- Job: the cream-coloured belt round a toaster's body, between two trim rings.
- Datum: an oval at the band's lower edge. Ends radius 78 mm, centred 55 mm either side of the middle; sides radius 297.6 mm, tangent. The lower outer edge follows it.
- The rings' flat webs are 25 mm apart and reach 3 mm inside the oval. Their outer beads start 0.4 mm outside it and cover 1.5 mm of each edge.
- A 30 x 12 mm badge is glued to the outer face at one end, centred 14.5 mm up.
- Inside, screw posts come within 4.4 mm of the oval and a mains circuit board within 7 mm.
- Load: vertical clamping by four screws.
- 120,000 a year.

A mains board sits a few millimetres behind this piece, so it is moulded in a flame-retardant grade, PC-ABS V0, coloured right through.

The wall is 2 mm thick. It rests wholly on the rings' 3 mm webs and stays clear of the screw posts. Inner and outer faces lean inward together by 0.6° towards the top. The part then leaves the mould, and the wall keeps the same thickness all the way up, so it cools evenly.

Over 25 mm the lean brings the upper edge in by 0.26 mm. The gap to the upper ring's bead grows to 0.66 mm there, but the bead hides it. The outer face has no ribs or steps, so the badge can be glued straight on.

CAD program (CadQuery, mm):

```python
"""Band."""

from math import asin, cos, degrees, radians, sin, tan
import cadquery as cq

HALF_L, HALF_W, END_X = 133, 85, 55
END_R = HALF_L - END_X
SIDE_R = (END_X**2 + HALF_W**2 - END_R**2) / (2 * (HALF_W - END_R))
WALL = 2
BAND_H = 25
TANGENT = degrees(asin(END_X / (SIDE_R - END_R)))


def oval_ring(section):
    """A section (x outward from the oval, y up) taken round the four arcs."""
    arcs = [((s * END_X, 0, 0), END_R, TANGENT - s * 90, 180 - 2 * TANGENT) for s in (-1, 1)]
    arcs += [((0, s * (HALF_W - SIDE_R), 0), SIDE_R, s * 90 - TANGENT, 2 * TANGENT) for s in (-1, 1)]
    ring = cq.Workplane()
    for centre, radius, start, turn in arcs:
        c, s = cos(radians(start)), sin(radians(start))
        plane = cq.Plane(origin=centre, xDir=(c, s, 0), normal=(s, -c, 0))
        ring = ring.union(
            cq.Workplane(plane)
            .polyline([(radius + x, y) for x, y in section])
            .close()
            .revolve(turn, (0, 0, 0), (0, 1, 0))
        )
    return ring


lean = BAND_H * tan(radians(0.6))
section = [(0, 0), (-lean, BAND_H), (-WALL - lean, BAND_H), (-WALL, 0)]

result = oval_ring(section)
```
